The thin plastic skins of a small aircraft's wing need support between the ribs. One strip, the same in every place, should serve both outer bays of both panels.

- Bays: between rib faces at x = 569 and 810 mm, and at x = 813 and 1054 mm from the centreline.
- The strips run at 19° to the x axis, in lines 46 mm apart fore and aft, flat against the skin's inside. The ribs stand first.
- One rib crosses each bay, at x = 695 or 925. Its notches are 6.1 mm wide and 3.5 mm deep.
- Longest stretch between ribs: 126 mm in x.
- Air load on the skin: 380 Pa at the aircraft's 3 g limit.
- Sixteen in each aircraft, 640 a year, so every gram counts sixteen times.

Both bays are 241 mm wide, so a single length will do. I leave 2 mm at each end in x, because the strip must drop in between ribs that are already bonded: (241 - 4) / cos 19° = 251 mm.

The load is small. Square to the strips, the lines are 46 × cos 19° = 43.5 mm apart. A line of skin that wide at 380 Pa puts 0.0165 N on each millimetre. Over 133 mm along the strip that makes 37 N mm. A section 4 mm wide and 3 mm deep has a modulus of 6 mm³, so the stress is 6.1 MPa, well within cedar's strength. The 4 mm side is the bonded one.

Cedar is light, glues well and is sold as planed strip. The only work is sawing to length, which fits a part with no holes, tapers or notches. The ribs have the notches instead.

CAD program (build123d, mm):

```python
"""Outer stringer.

X runs along the strip from its middle; z = 0 is the bonded face, with the strip below it.
"""

import math
from build123d import *

PLY, THICK_PLY = 3, 6
HIGH = (Align.CENTER, Align.CENTER, Align.MAX)
JOINT_X, TIP_X = 280, 1060
RIB_X = (363, 447, 566, 695, 810, 925)
SPAR_SWEEP = 19
STRINGER = (4, 3)
STRINGER_SHORT = 2
STRINGER_BAYS = {"root": (JOINT_X + THICK_PLY, RIB_X[2]), "middle": (RIB_X[2] + PLY, RIB_X[4]), "tip": (RIB_X[4] + PLY, TIP_X - THICK_PLY), "short": (RIB_X[2] + PLY, RIB_X[3])}


def cos(degrees):
    return math.cos(math.radians(degrees))


bay = "middle"

x0, x1 = STRINGER_BAYS[bay]
with BuildPart() as part:
    Box(round((x1 - x0 - 2 * STRINGER_SHORT) / cos(SPAR_SWEEP)), *STRINGER, align=HIGH)

result = part.part
```
